A servo motor's stator is a stack of these pieces, and the stack is also the motor's outer frame. Twelve coils sit on it, one to a tooth, laid by a needle 1.8 mm wide that works from the bore. From the shaft axis, the rotor is 49 mm across and puts up to 0.9 T into the gap at 400 Hz. Four M4 screws pass at (±37.7, ±22.5) and 5 mm pins at (±22.8, ±37.9). Six pegs, 1.66 mm across, are pressed in at radius 37.3, every 60° from the x axis. The outside is flush with neighbours 84.4 mm across, with four lobes 52.8 wide and corners recessed to a radius of 42.3. Stock varies slightly in thickness from edge to edge, and the stack must still come out square. The yearly need is 1,680,000.

At 400 Hz eddy currents call for thin sheet, so I use 0.35 mm M270-35A, blanked in a progressive die; 1.68 million a year leaves no other sensible process.

The bore is 50 mm, which gives a 0.5 mm gap to the rotor. Teeth are 6.5 mm wide with parallel sides. A tooth collects flux over a 13.1 mm pitch, so it sees at most 0.9 × 13.1 / 6.5 = 1.8 T, near the steel's limit, and the rest of the room goes to copper. The slot mouth is 2.4 mm, which lets the 1.8 mm needle through. Slots end at radius 37.1 and leave about 5 mm of steel behind them.

Screw holes are 4.5 mm and pin holes 5.1 mm. The peg holes, at 1.6 mm, grip the pegs. Every hole repeats after half a turn, so half of the stack can be laid the other way round to cancel the strip's taper.

The model, in FreeCAD:

```python
"""Stator lamination. The stack's second half is laid half a turn round, which cancels the strip's taper."""

import math
import FreeCAD as App
import Part
from FreeCAD import Vector

BODY, LOBE, RECESS = 84.4, 52.8, 29.1
LOBE_R, RECESS_R = 3.5, 6
TIE_X, TIE_Y = 37.7, 22.5
CORNERS = ((1, 1), (-1, 1), (-1, -1), (1, -1))
TIES = [(sx * TIE_X, sy * TIE_Y) for sx, sy in CORNERS]
STACK_PINS = [(sx * 22.8, sy * 37.9) for sx, sy in CORNERS]
DOWEL = 5
DOWEL_PLAY = 0.1
M4_CLEAR = 4.5
SHEET = 0.35
TEETH, BORE, TOOTH, SLOT_MOUTH = 12, 50, 6.5, 2.4
SLOT_IN, SLOT_OUT, SLOT_R, SLOT_FLOOR_R = 26.2, 37.1, 0.5, 32
PEG = 1.6
PEG_R = 37.3
PEGS = 6


def polar(r, angle):
    return r * math.cos(math.radians(angle)), r * math.sin(math.radians(angle))


def turned(point, angle):
    """A point (x, y, ...) turned about the z axis."""
    c, s = polar(1, angle)
    return (point[0] * c - point[1] * s, point[0] * s + point[1] * c, *point[2:])


def lean(depth, angle):
    return depth * math.tan(math.radians(angle))


def rounded(corners):
    """A face through corners (x, y) or (x, y, radius)."""
    points = [Vector(c[0], c[1], 0) for c in corners]
    bends = []
    for i, corner in enumerate(corners):
        p = points[i]
        if len(corner) < 3:
            bends.append((p,))
            continue
        radius = corner[2]
        back = (points[i - 1] - p).normalize()
        ahead = (points[(i + 1) % len(points)] - p).normalize()
        half = back.getAngle(ahead) / 2
        setback = radius / math.tan(half)
        middle = (back + ahead).normalize() * (radius / math.sin(half) - radius)
        bends.append((p + back * setback, p + middle, p + ahead * setback))
    edges = []
    for i, bend in enumerate(bends):
        edges.append(Part.LineSegment(bends[i - 1][-1], bend[0]).toShape())
        if len(bend) == 3:
            edges.append(Part.Arc(*bend).toShape())
    return Part.Face(Part.Wire(edges))


def body_corners(inset=0):
    """The lobed outline of the body, or a line that runs `inset` inside it."""
    slope = math.atan2(RECESS - LOBE / 2, BODY / 2 - RECESS)
    lobe = LOBE / 2 - inset * (1 - math.sin(slope)) / math.cos(slope)
    recess = RECESS - inset / (math.cos(slope) + math.sin(slope))
    tip = max(LOBE_R - inset, 2)
    quarter = [(BODY / 2 - inset, lobe, tip), (recess, recess, RECESS_R + inset), (lobe, BODY / 2 - inset, tip)]
    return [turned(corner, 90 * k) for k in range(4) for corner in quarter]


PEG_SPOTS = [polar(PEG_R, 360 / PEGS * k) for k in range(PEGS)]


def mirrored(corners):
    """Corners mirrored in the x axis, in the order in which an outline comes back through them."""
    return [(c[0], -c[1], *c[2:]) for c in reversed(corners)]


def slot_corners(play=0):
    """The wall of the slot about the x axis, from one tooth tip round to the next, or a line that runs `play` inside it."""
    half, inner, outer, flank = 180 / TEETH, SLOT_IN + play, SLOT_OUT - play, TOOTH / 2 + play
    tip, root = lean(inner, half) - SLOT_MOUTH / 2 / math.cos(math.radians(half)), math.sqrt(outer**2 - flank**2)
    side = [turned(corner, -half) for corner in ((inner, tip), (inner, flank, SLOT_R), (root, flank, SLOT_R))]
    return [*side, (outer**2 / side[-1][0], 0, SLOT_FLOOR_R), *mirrored(side)]


def slot_punch():
    """A slot with its mouth, which runs out into the bore."""
    return [(BORE / 2 - 1.5, -SLOT_MOUTH / 2), *slot_corners(), (BORE / 2 - 1.5, SLOT_MOUTH / 2)]


def stack_sheet(bore):
    """A sheet of the body's outline with the bore and the holes for tie screws and pins."""
    sheet = rounded(body_corners()).extrude(Vector(0, 0, SHEET))
    # The bore's seam lies in a slot mouth, so that each tooth tip is one face
    holes = [Part.makeCylinder(bore / 2, SHEET).rotated(Vector(0, 0, 0), Vector(0, 0, 1), 180 / TEETH)]
    holes += [Part.makeCylinder(M4_CLEAR / 2, SHEET, Vector(x, y, 0)) for x, y in TIES]
    holes += [Part.makeCylinder((DOWEL + DOWEL_PLAY) / 2, SHEET, Vector(x, y, 0)) for x, y in STACK_PINS]
    return sheet.cut(holes)


sheet = stack_sheet(BORE)
slot = rounded(slot_punch()).extrude(Vector(0, 0, SHEET))
slots = [slot.rotated(Vector(0, 0, 0), Vector(0, 0, 1), (k + 0.5) * 360 / TEETH) for k in range(TEETH)]
pegs = [Part.makeCylinder(PEG / 2, SHEET, Vector(x, y, 0)) for x, y in PEG_SPOTS]

result = sheet.cut(slots + pegs)
Part.show(result)
```
